This is the outer skin of a nodding robot head, 20 a year, and it should look like an animal's skull and lift off for access to the wiring. From the centre of the nod axis, a 4.8 mm square post rises inside, leaning 21° back, with its top 2.5 mm behind and 34.4 mm above; it takes a 2 mm screw along its length. The skin must cover a 26 mm wide block that reaches from the axis to 24 mm ahead and 22 mm up, with wires to 29 mm. It must clear a 9 mm bar that crosses the head 24 mm ahead and 9 mm up, with eyes 73 mm apart between their inner sides, and a side bracket that reaches 19 mm left, 22.5 mm ahead and 19 mm up. The bracket's rear edge slopes from 0.5 mm ahead at its top to about 9 mm behind at 4 mm up.

A free-form skin at 20 a year suits sintered nylon, which needs no tool. I print it crown down, where the surface comes out smoothest. The wall is 1.2 mm at the flanks and the crown, about 1 mm toward the tail and up to 1.7 mm round the roof's edge, and the skin is about 75 mm long and 45 mm wide, well inside the eyes.

Its whole form is pitched back 21° with the post, so the crown screw stands square to the roof. One screw alone would let the skin turn, so a boss inside has a square socket, 5.2 mm across and 2.5 mm deep, that fits over the post. The screw's head is sunk in a 6 mm recess.

The lower edge does the rest. On each side it arches up to 21.5 mm, which is 8 mm over the bar and 2.5 mm over the bracket's front end. The skin lifts off clear of the bar. Further back it passes 1.2 to 2.3 mm outside the bracket, and the 1.2 mm, at the bracket's rear edge, sets the skin's width. The socket's play lets the skin turn 5° either way, which takes 0.7 mm there, and sintering can take 0.3 mm more, so 0.2 mm is left. A skin 43 mm wide would have a gap of only 0.2 mm there, which is 0.8 mm short, and could rub. Behind the arch it drops again to hide the block, then rises to the tail.

CAD program (CadQuery, mm):

```python
"""Head shell."""

import cadquery as cq

WALL = 1.2
PRINT_PLAY = 0.2
PRINT_CLEAR = 2.3
EYE_PITCH = 90
CROWN_RECESS_D = 6
CROWN_POST, CROWN_SOCKET, CROWN_BOSS_D, CROWN_WEB = 4.8, 2.5, 9, 1.5
SHELL_PITCH, SHELL_POST, SHELL_SEAT = 21, -10, 34.5
SHELL_ROWS = [(-6, -39.5, 33, 22.5), (2, -40, 33, 22.5), (10, -40.7, 33, 22.5), (17, -41.2, 33.2, 22.5), (23, -41.3, 33.5, 22.3), (28, -41, 33.5, 21.8), (32.5, -40.3, 33.5, 20.8)]
ROOF_ROWS = [SHELL_ROWS[-1], (35, -35, 33, 17.3), (37, -29, 31, 13.8), (38.5, -22, 27.3, 9.6), (39.4, -16, 23, 6)]
SHELL_PLAN = [(0.02, 0.35), (0.085, 0.68), (0.21, 0.94), (0.39, 1), (0.6, 0.94), (0.79, 0.69), (0.91, 0.43), (0.975, 0.2)]  # share of the length, of the width
SHELL_HEM = [(-45, 10.5, 0), (-32, 11.5, 2), (-27, 21.5, 7), (-14, 21.5, 7), (-8, 6.5, 7), (24, 9.5, 50), (50, 27, 0)]

SHELL = cq.Location((0, 0, 0), (1, 0, 0), -SHELL_PITCH)


def shell_body(wall=0):
    """The head's skin, or with wall the room inside it, in the shell's own frame. Sides and roof meet in a crease."""
    sections, steps = [], list(range(len(SHELL_PLAN) + 2))
    for z, front, tail, half in SHELL_ROWS + ROOF_ROWS:
        z, front, tail, half = z - wall, front + wall, tail - wall, half - wall
        sides = []
        for side in (-1, 1):
            points = [(0, front, z), *[(side * half * wide, front + (tail - front) * along, z) for along, wide in SHELL_PLAN], (0, tail, z)]
            ends = [cq.Vector(side * half * share, 0, 0) for share in (SHELL_PLAN[0][1], -SHELL_PLAN[-1][1])]
            sides.append(cq.Edge.makeSpline([cq.Vector(*point) for point in points], tangents=ends, parameters=steps, scale=False))
        sections.append(cq.Wire.assembleEdges(sides))
    skirt = cq.Solid.makeLoft(sections[:len(SHELL_ROWS)])
    roof = cq.Solid.makeLoft(sections[len(SHELL_ROWS):])
    return cq.Workplane(obj=skirt).union(cq.Workplane(obj=roof))


def crown_plane(height):
    """Square to the crown screw, at a height in the shell's frame."""
    return cq.Workplane(cq.Plane(SHELL * cq.Location((0, SHELL_POST, height))))


crown = ROOF_ROWS[-1][0]
part = shell_body().cut(shell_body(WALL)).rotate((0, 0, 0), (1, 0, 0), -SHELL_PITCH)

# Arches over the eye bar, and skirts that rise to the tail
hem = (
    cq.Workplane("YZ")
    .workplane(offset=-EYE_PITCH / 2)
    .polyline([corner[:2] for corner in SHELL_HEM] + [(SHELL_HEM[-1][0], -40), (SHELL_HEM[0][0], -40)])
    .close()
    .extrude(EYE_PITCH)
)
for y, z, radius in SHELL_HEM:
    if radius:
        hem = hem.edges(cq.selectors.NearestToPointSelector((0, y, z))).fillet(radius)
part = part.cut(hem)

# Sunk crown screw, over a square socket for the post
boss = SHELL_SEAT - CROWN_WEB - CROWN_SOCKET
socket = CROWN_POST + 2 * PRINT_PLAY
part = part.union(crown_plane(boss).circle(CROWN_BOSS_D / 2).extrude(crown - WALL / 2 - boss))
part = part.cut(crown_plane(boss).rect(socket, socket).extrude(CROWN_SOCKET))
part = part.copyWorkplane(crown_plane(crown)).cboreHole(PRINT_CLEAR, CROWN_RECESS_D, crown - SHELL_SEAT, crown - boss)

result = part
```
